Three fixed planet gears turn a vehicle's wheel through this internal gear, which is bolted to the wheel's hub disc. The planets have module 1.5, 54 teeth and axes on a 108 mm circle; measured from the disc's face, their teeth run from 19 to 41 mm. The disc offers a spigot of 195.85 mm, 3 high, and eight M8 threads on a 214 mm circle. Around the ring the rim's bore is 236 mm, with a shoulder 42 mm from the disc. The peak torque is 484 N·m, in either direction, in grease. The yearly need is 200.

Planets of 40.5 mm pitch radius, 54 mm from the middle, mesh at 94.5 mm, which at module 1.5 means 126 internal teeth. Each mesh carries 484 / 0.0945 / 3 = 1.7 kN. Over 22 mm of face that is about 100 MPa in the teeth, which quenched and tempered 42CrMo4 bears.

The ring is turned from tube and the teeth are shaped. They run only from 18 to 41.5 mm, where the planets are. Beyond them the bore opens to 196 mm, wider than the tooth roots, so the cutter runs free; the same bore centres the ring on the disc's spigot.

Outside it is 235, 0.5 clear of the rim all round. The eight M8 heads are sunk in the free end, which lies only 0.5 from the rim's shoulder. On 214 mm their counterbores leave about 3.5 mm of steel both to the outside and to the tooth roots.

The part in build123d (millimetres):

```python
"""Wheel ring, about the wheel's axis. The disc's face lies on z = 33, and the ring runs from it toward -Z, to its free end at z = -8.5."""

from math import acos, cos, degrees, dist, pi, radians, sin, tan
from build123d import *

DISC_D = 236
SUN_TEETH = 18
PLANET_TEETH = 54
RING_TEETH = SUN_TEETH + 2 * PLANET_TEETH
SECOND_M = 1.5
SECOND_MID = 3
SECOND_W = 24
THINNING = 0.05  # of every tooth, in modules; the flanks stay as shaped, unground
WEB_FACE, CAP_FACE = SECOND_MID - SECOND_W / 2, SECOND_MID + SECOND_W / 2
DISC_BACK = 33
WHEEL_RING_PCD = 214
RING_PILOT = 196
CLEAR = {3: 3.4, 4: 4.5, 5: 5.5, 6: 6.6, 8: 9, 10: 11, 12: 13.5}
COUNTERBORE = {4: (8, 4.5), 5: (9.5, 5.5), 8: (14, 9), 10: (18, 11), 12: (20, 13)}  # diameter, depth
LEAD = 0.5  # lead-in chamfer


def polar(r, angle):
    return (r * cos(radians(angle)), r * sin(radians(angle)))


def circle_of(pcd, count, start=0, centre=(0, 0)):
    return [tuple(c + v for c, v in zip(centre, polar(pcd / 2, start + 360 * i / count))) for i in range(count)]


WHEEL_RING_BOLTS = circle_of(WHEEL_RING_PCD, 8)
WHEEL_RING = [(SECOND_M * (RING_TEETH - 2), WEB_FACE + 0.5, 0.3), (DISC_D - 1, WEB_FACE + 0.5, 1), (DISC_D - 1, DISC_BACK, LEAD), (RING_PILOT, DISC_BACK, 0.8), (RING_PILOT, CAP_FACE),
              (SECOND_M * (RING_TEETH - 2), CAP_FACE, 0.3)]


def chamfered(section):
    """The corners of a half section as (radius, z), with their chamfers cut."""
    corners, out = [(p[0] / 2, p[1]) for p in section], []
    for i, (here, given) in enumerate(zip(corners, section)):
        for other in (corners[i - 1], corners[(i + 1) % len(corners)]) if len(given) > 2 else (None,):
            out.append(tuple(a + (b - a) * given[2] / dist(here, other) for a, b in zip(here, other)) if other else here)
    return out


def half_section(section):
    with BuildSketch(Plane.XZ) as sketch:
        with BuildLine():
            Polyline(chamfered(section), close=True)
        make_face()
    return sketch.sketch


def turn(section, mode=Mode.ADD):
    revolve(half_section(section), Axis.Z, mode=mode)


def rounds(spots, d, z0, z1, plane=Plane.XY, mode=Mode.ADD):
    with BuildSketch(plane.offset(z0)) as sketch:
        with Locations(*spots):
            Circle(d / 2)
    extrude(sketch.sketch, z1 - z0, dir=plane.z_dir, mode=mode)


def holes(spots, d, z0, z1, plane=Plane.XY):
    rounds(spots, d, z0, z1, plane, Mode.SUBTRACT)


def counterbored(spots, size, mouth, far, broken=False):
    d, depth = COUNTERBORE[size]
    holes(spots, CLEAR[size], mouth, far)
    floor = mouth + depth * (1 if far > mouth else -1)
    if broken:
        for spot in spots:
            seat(spot, d, mouth, floor)
    else:
        holes(spots, d, mouth, floor)


def seat(spot, d, mouth, floor):
    """A pilot bore with its lead-in."""
    inward = LEAD if floor > mouth else -LEAD
    with BuildPart() as cutter:
        turn([(0, mouth), (d + 2 * LEAD, mouth), (d, mouth + inward), (d, floor), (0, floor)])
    with Locations(spot):
        add(cutter.part, mode=Mode.SUBTRACT)


def flank(module, count, root, tip, thinning):
    """One involute flank of a 20 degree tooth, from root to tip, as (radius, degrees from the tooth's middle)."""
    base = module * count / 2 * cos(radians(20))
    involute = lambda angle: tan(angle) - angle
    half = lambda r: degrees((pi / 2 - thinning) / count + involute(radians(20)) - involute(acos(min(base / r, 1))))
    start = max(base, root)
    return [(r, half(r)) for r in [root] * (root < base) + [start, start + 0.4 * (tip - start), tip]]


def gear_outline(module, count, z, inner=False, spline=None):
    """A spur gear with a tooth on +X, or the room inside a ring gear with a tooth on +X, or inside a spline of that radius with a gap on +X."""
    pitch = module * count / 2
    root, top = (pitch - module - 0.2, pitch + 1.25 * module) if inner else (pitch - 1.25 * module, pitch + module + 0.05)
    side, step = flank(module, count, root, spline or top, -THINNING if inner else THINNING), 360 / count
    edges = []
    for i in range(count):
        middle = (i + 0.5 * (inner and not spline)) * step
        up, down = [(*polar(r, middle - a), z) for r, a in side], [(*polar(r, middle + a), z) for r, a in side[::-1]]
        edges += [Edge.make_line(*up[:2])] * (len(side) > 3) + [Edge.make_three_point_arc(*up[-3:])]
        edges += [Edge.make_three_point_arc(up[-1], (*polar(side[-1][0], middle), z), down[0])]
        edges += [Edge.make_three_point_arc(*down[:3])] + [Edge.make_line(*down[-2:])] * (len(side) > 3)
        edges += [Edge.make_three_point_arc(down[-1], (*polar(root, middle + step / 2), z), (*polar(root, middle + step - side[0][1]), z))]
    return Face(Wire(edges))


def inner_teeth(module, count, z0, z1, spline=None):
    extrude(gear_outline(module, count, z0, True, spline), z1 - z0, dir=(0, 0, 1), mode=Mode.SUBTRACT)


with BuildPart() as part:
    turn(WHEEL_RING)
    counterbored(WHEEL_RING_BOLTS, 8, WHEEL_RING[0][1], DISC_BACK)
    inner_teeth(SECOND_M, RING_TEETH, WEB_FACE, DISC_BACK)

result = part.part
```
